Wanted: 1,920 small rollers a year, each letting a wire hook swing on a fixed 5 mm stainless pin while a robot's rod rocks by up to 35° either way. Measured along the pin from the face of the rod's shank, there is room up to 8.35 mm, where a 10 mm washer closes the end; the hook is of 1.6 mm wire, bent to 8.3 mm inside, with its centre at 7.15 mm. It pulls with 30 N across the pin and about 20 N along it toward the shank, without lubrication and in cardboard dust.

Running dry on stainless steel points to acetal. The pressure is low: 30 N over a 5 × 8 mm bearing averages 0.75 MPa, with a few MPa at the end where the hook pulls. A mould doesn't pay for fewer than 2,000 simple pieces a year, so the roller is turned from rod in one chucking.

It is 8 mm long, which leaves 0.35 mm of end play. The bore is 5.2 mm, which lets it turn freely, and the neck is 8 mm, just inside the hook.

The hook pulls itself toward the shank, so a rim 11 mm across and 1.5 mm wide stands on that side. The washer forms the other wall of the groove, and the roller needs no second rim. The 2.2 mm between them leaves the wire 0.6 mm of play. The outer corner of the neck is bevelled by 0.3 mm.

The part in build123d (millimetres):

```python
"""Roller. The wire hook lies between the rim and the washer. The end at z = 0 faces the rod's shank, nominally 0.25 mm off it."""

from build123d import *

ROLLER_L = 8
ROLLER_D = 11
ROLLER_NECK_D = 8
ROLLER_BORE = 5.2
ROLLER_RIM = 1.5
ROLLER_GROOVE = 2.2


def half_section(points):
    """A turned piece's outline, as (radius, z), ready to revolve."""
    return Plane.XZ * Face(Wire.make_polygon([(r, z, 0) for r, z in points]))


bore, neck, rim, groove = ROLLER_BORE / 2, ROLLER_NECK_D / 2, ROLLER_D / 2, ROLLER_L - ROLLER_GROOVE
with BuildPart() as roller:
    revolve(half_section([(bore, 0), (neck, 0), (neck, groove - ROLLER_RIM), (rim, groove - ROLLER_RIM), (rim, groove), (neck, groove),
                          (neck, ROLLER_L - 0.3), (neck - 0.3, ROLLER_L), (bore, ROLLER_L)]), Axis.Z)

result = roller.part
```
